To tighten a gantry's drive belt, a stainless M3 screw pushes a slider along. It needs something fixed to push from, and that is this part. A kit has two belts, and 500 kits are sold a year: 1,000 pieces.

Heights are from the inner face of the plate on which the slider stands, in mm.
- Two parallel plates, 28 apart, have facing sockets 5.05 across and 1.6 deep.
- The screw lies level at height 22, and crosses the sockets' axis.
- The slider's foot, 6 high, has a slot 6.4 wide that must pass over the part.
- Thrust: up to 100 N along the screw.
- The screw is turned under load at each belt change, and must not seize.
- The part goes in with the plates open, and has no access afterwards.
- Air up to 60 °C.

The slot allows 6.4, so the body is 6 across, a stock bar size, with 0.2 free on each side. A spigot 4.99 × 1.5 at each end drops into the sockets. The shoulders then stand between the plates, and closing them traps the post without a screw.

The M3 hole goes straight across at height 22, which gives 6 mm of thread, twice the screw's diameter. A stainless screw turned under load can seize in stainless or aluminium threads, so the post is brass.

The hole is also the weakest place. The bending moment there is 100 × 22 × 6 / 28 = 471 N mm. About 6.2 mm³ of section modulus is left beside the hole, so the stress is 76 MPa, which C360 carries.

Each post is a cut length with its ends turned, then cross-drilled and tapped in a jig that sets the height.

CAD program (FreeCAD, mm):

```python
"""Tensioner post. The fixed nut of the tensioning screw. z = 0 is midway between the plates, 14 above the inner face of the slider's plate"""

import FreeCAD as App
import Part
from FreeCAD import Vector

BEAM = 20  # T-slot profile 20 x 20, slot 6
PLATE = 9
PLATE_THIN = 5
PAD = PLATE - PLATE_THIN
ROOM = BEAM + 2 * PAD  # between an upper and a lower plate
LEAD_IN = 0.3
PIN_SEAT = 4.99
SPIGOT = 1.5
THRUST_HIGH = 8
THRUST_POST = 6

PIN_END = ROOM / 2 + SPIGOT


def stepped(body, shoulder):
    """A pin that stands between two plates, with a spigot in each; its upper seat reaches down to the shoulder."""
    seat = PIN_SEAT / 2
    pin = Part.makeCylinder(seat, 2 * PIN_END, Vector(0, 0, -PIN_END))
    rims = [e for e in pin.Edges if isinstance(e.Curve, Part.Circle)]
    pin = pin.makeChamfer(LEAD_IN, rims)
    middle = Part.makeCylinder(body / 2, shoulder + ROOM / 2, Vector(0, 0, -ROOM / 2))
    return pin.fuse(middle).removeSplitter()


post = stepped(THRUST_POST, ROOM / 2)
post = post.cut(Part.makeCylinder(3 / 2, 2 * THRUST_POST, Vector(-THRUST_POST, 0, THRUST_HIGH), Vector(1, 0, 0)))

result = post
Part.show(result)
```
